Inner end of a drone's folding arm. Datum: hinge pin's axis; x outboard, z up, mm.
- Fork: 21.6 inside, 3 mm pin.
- Carbon tube, 12 x 10: its axis leaves the part at (43, 18.5), rising 15.5°. It must not turn.
- Frame wall from z = -6 up, leaning 0.6° toward the arm, to x = -5 at its top, z = 10.3. Two 4 mm rubber buffers, 9.4 each side, stand 0.9 proud of it from z = 7 to 13, in seats that cut its face away. They must be squeezed to push the raised arm down with 0.7 N m.
- The arm folds 85° down onto this wall, and can rise 1.5° past its locked place.
- Cover: opening 22 wide, top edge at z = 21.4. An upright face behind that edge, at x = 5.8, must hold the arm up until a thumb frees it.
- Loads: 1.2 N m up; 2.6 N m down in landings.
- Up to seven leads, 1.6 thick at most, pass over the pin into the tube, through a rubber grommet, 10.6 across, that is pushed into the tube's inner end.
- 36,000 a year, outdoors.

The catch must spring and the hinge must be stiff, so one piece of PA6-GF30 does both. A slit frees a tongue along the top. Its hook stands about 0.95 mm above the cover's edge, and a 2.7° press lowers it by 1.3 mm. The tongue is 27 mm long, 1.7 mm thick at its root and 2.7 under the thumb, which presses 18 mm from the root. That bends the root to roughly 60 MPa, and moist PA6-GF30 breaks at about 110. A raised pad shows the thumb where to press.

The slit runs above the tube's socket, whose closed wall keeps glue out of it. The socket is 20 mm deep, and a wedge in it enters a notch in the tube to stop it turning.

Above the pin, the end face leans 1.2° and squeezes the buffers by about 0.7 mm. Below, it is rounded to 4.85 mm radius, to turn in front of the wall. A separate heel meets the wall when folded.

The inner end is hollow for the leads. Two slides form socket and hollow.

The part in CadQuery (millimetres):

```python
"""Arm root. Its origin is where the tube's axis leaves it, with x outboard along the tube, so the hinge pin lies at x = -46.4, z = -6.3.
FORK_R, HINGE_R, HINGE_Z and ROOT_END are radii and heights from the drone's middle, where the pin lies at (84, -6)."""

import math
import cadquery as cq

DRAFT = 1
RIB_DRAFT = 0.6
FORK_R = (79, 89.5)
HINGE_R = 84
HINGE_Z = -6
PIN_D = 3
FOLD = 85
STOP_HALF = 7
DIHEDRAL = 15.5
ROOT_END = (127, 12.5)  # radius and height at which the tube leaves the root
ROOT = [(-56, 10.5, -11, 12, 3.6), (-44, 10.5, -11, 12, 3.6), (-32, 10.4, -10.8, 11.9, 3.6), (-21, 9.7, -9.9, 10.9, 3.3), (-10, 8.9, -8.9, 9.9, 2.8), (0, 8, -8, 8.5, 2.3)]  # x, half width, bottom, top, fullness
SLIT = [(-8, 7, 8), (-21, 7.8, 8.8), (-38.5, 7.8, 9.5)]  # x, bottom, top: it runs over the tube's socket, whose wall keeps the glue in
SLIT_X, TONGUE_END, SLIT_DOT_D = SLIT[0][0], SLIT[-1][0], 1.6
PAD_X, PAD_HALF, PAD_HIGH = (-31.3, -21), 5.5, 0.3
HOOK_X, HOOK_Z = -35.5, 13.65  # a push of 5 N at the motor, 176 from the hinge pin, squeezes the buffers and clicks the hook in
TAIL_LEAN = 1.2  # degrees; the arm meets the leaning frame wall just under the buffers, which adds 0.3 and lets it rise 1.5 past its locked place
TUBE_D, TUBE_BORE, GLUE_GAP = 12, 10, 0.1
TUBE_X = (-20, 115)
KEY_L = 2.4
KEY_HALF = (1.5, 0.3)
SOCKET_FLOOR = 1.6
GROMMET_D = 10.6

# side view in the drone's radii and heights, seen from the root's own frame
TO_ROOT = cq.Location((0, 0, 0), (0, 1, 0), DIHEDRAL) * cq.Location((-ROOT_END[0], 0, -ROOT_END[1]))
SIDE = cq.Plane(TO_ROOT * cq.Location(cq.Plane.named("XZ")))


def oval(x, half, low, high, fullness):
    """A section across x between an ellipse (fullness 2) and a rectangle."""
    turns = [math.radians(22.5 * k) for k in range(16)]
    reach = [(abs(math.cos(t)) ** fullness + abs(math.sin(t)) ** fullness) ** (-1 / fullness) for t in turns]
    points = [cq.Vector(x, half * r * math.cos(t), (low + high) / 2 + (high - low) / 2 * r * math.sin(t)) for t, r in zip(turns, reach)]
    return cq.Wire.assembleEdges([cq.Edge.makeSpline(points, periodic=True, parameters=list(range(17)))])


def widened(points, by):
    """An open run of points moved to its right, with its corners kept sharp."""
    ways = [(b - a).normalized() for a, b in zip(points, points[1:])]
    sides = [cq.Vector(w.y, -w.x, 0) for w in ways]
    return [p + (m + n) * (by / (1 + m.dot(n))) for p, m, n in zip(points, [sides[0], *sides], [*sides, sides[-1]])]


def slit_body(half):
    """The slit without its round end, widening from the middle to both sides."""
    _, low, high = SLIT[0]
    lean = math.atan2(SLIT[1][2] - high, SLIT_X - SLIT[1][0])
    reach = (high - low) / 2 * math.cos(lean)
    dx, dz, middle = reach * math.sin(lean), reach * math.cos(lean), (low + high) / 2
    run = [
        (SLIT_X + dx, middle + dz),
        *[(x, top) for x, _, top in SLIT[1:]],
        (TONGUE_END, 16),
        (-60, 16),
        (-60, SLIT[-1][1]),
        (SLIT[1][0], SLIT[1][1]),
        (SLIT_X - dx, middle - dz),
    ]
    run = [cq.Vector(x, z, 0) for x, z in run]
    rings = [
        [cq.Vector(p.x, y, p.y) for p in widened(run, abs(y) * math.tan(math.radians(RIB_DRAFT)))]
        for y in (-half, 0, half)
    ]
    outlines = [rings[0], rings[-1]]
    for a, b in zip(rings, rings[1:]):
        outlines += [[a[i - 1], a[i], b[i], b[i - 1]] for i in range(len(run))]
    faces = [cq.Face.makeFromWires(cq.Wire.makePolygon(points, close=True)) for points in outlines]
    return cq.Solid.makeSolid(cq.Shell.makeShell(faces))


def root_outside():
    """The arm root, x along its tube, with the slit that frees the catch tongue."""
    back, heel = FORK_R[0], HINGE_R - FORK_R[0]
    skin, (_, low, high) = cq.Solid.makeLoft([oval(*row) for row in ROOT]), SLIT[0]

    # stop face above the pin, rounded under it
    tail = (
        cq.Workplane(SIDE)
        .workplane(offset=-14)
        .polyline([(60, -30), (HINGE_R, -30), (HINGE_R, HINGE_Z), (back, HINGE_Z), (back + (30 - HINGE_Z) * math.tan(math.radians(TAIL_LEAN)), 30), (60, 30)])
        .close()
        .extrude(28)
        .cut(cq.Workplane(SIDE).workplane(offset=-15).moveTo(HINGE_R, HINGE_Z).circle(heel - 0.15).extrude(30))
    )

    # stop of the folded arm
    stop = (
        cq.Workplane(SIDE)
        .transformed(offset=(HINGE_R, HINGE_Z, 0), rotate=(0, 0, FOLD - 90))
        .polyline([(0, 0.2 - heel), (6, -0.1 - heel), (12, 0.5), (0, -3.6)])
        .close()
        .extrude(STOP_HALF, taper=DRAFT)
    )

    # a thumb presses here
    pad = (
        cq.Workplane("XY")
        .workplane(offset=SLIT[-1][2])
        .moveTo(sum(PAD_X) / 2, 0)
        .rect(PAD_X[1] - PAD_X[0], 2 * PAD_HALF)
        .extrude(HOOK_Z - SLIT[-1][2])
        .edges("|Z and >X")
        .fillet(PAD_HALF - 1)
        .intersect(cq.Workplane(obj=skin.moved(cq.Location((0, 0, PAD_HIGH)))))
    )

    # hook
    hook = (
        cq.Workplane("XZ")
        .polyline([(TONGUE_END - 0.5, 10.8), (HOOK_X, 10.8), (HOOK_X + 0.7, HOOK_Z), (HOOK_X - 0.5, HOOK_Z), (TONGUE_END - 0.5, 11.8)])
        .close()
        .extrude(5, taper=DRAFT)
    )

    root = (
        cq.Workplane(obj=skin)
        .cut(tail)
        .union(stop.mirror("XZ", union=True))
        .union(pad)
        .union(hook.mirror("XZ", union=True))
        .cut(cq.Workplane(obj=slit_body(14)))
    )

    # round end of the slit, and the dots that widen it at the sides
    radius = (high - low) / 2
    slit_end = cq.Solid.makeCone(radius, radius + 14 * math.tan(math.radians(RIB_DRAFT)), 14, cq.Vector(SLIT_X, 0, (low + high) / 2), cq.Vector(0, -1, 0))
    dot = cq.Solid.makeCylinder(SLIT_DOT_D / 2, 14 - 4.5, cq.Vector(SLIT_X, -4.5, low), cq.Vector(0, -1, 0))
    for tool in (slit_end, dot):
        root = root.cut(cq.Workplane(obj=tool)).cut(cq.Workplane(obj=tool.mirror("XZ")))

    pin = cq.Workplane(SIDE).workplane(offset=-14).moveTo(HINGE_R, HINGE_Z).circle((PIN_D + 0.1) / 2).extrude(28)
    return root.cut(pin)


def tube_socket():
    """The tapered socket into which the tube is glued, with its lead-in and the wedge that clocks the tube."""
    out, length = cq.Vector(1, 0, 0), 1 - TUBE_X[0]
    radius = (TUBE_D + GLUE_GAP) / 2
    bore = cq.Solid.makeCone(radius, radius + length * math.tan(math.radians(0.5)), length, cq.Vector(TUBE_X[0], 0, 0), out)
    lead_in = cq.Solid.makeCone((TUBE_D + 1.2) / 2 - 0.5, (TUBE_D + 1.2) / 2, 0.5, cq.Vector(-0.5, 0, 0), out)
    wide, narrow = KEY_HALF
    key = (
        cq.Workplane("XY", origin=(TUBE_X[0], 0, -TUBE_D / 2 - 0.4))
        .polyline([(-0.5, -wide), (0, -wide), (KEY_L, -narrow), (KEY_L, narrow), (0, wide), (-0.5, wide)])
        .close()
        .extrude((TUBE_D / 2 + 0.4) - (TUBE_BORE / 2 + 0.3))
    )
    return cq.Workplane(obj=bore).union(cq.Workplane(obj=lead_in)).cut(key)


def root_hollow():
    """The hollow from the inner end, with the grommet's hole into the socket."""
    corner = 6.4
    hollow = (
        cq.Workplane("YZ", origin=(-70, 0, 0))
        .moveTo(corner - 9.4, -9.6)
        .lineTo(9.4 - corner, -9.6)
        .tangentArcPoint((9.4, corner - 9.6), relative=False)
        .lineTo(9.4, 5)
        .lineTo(8.2, 9.9)
        .lineTo(-8.2, 9.9)
        .lineTo(-9.4, 5)
        .lineTo(-9.4, corner - 9.6)
        .tangentArcPoint((corner - 9.4, -9.6), relative=False)
        .close()
        .extrude(TUBE_X[0] - SOCKET_FLOOR + 70, taper=2)
    )
    grommet = cq.Workplane("YZ", origin=(TUBE_X[0] - 3, 0, 0)).circle((GROMMET_D + 0.1) / 2).extrude(3)
    return hollow.union(grommet)


result = root_outside().cut(tube_socket()).cut(root_hollow())
```
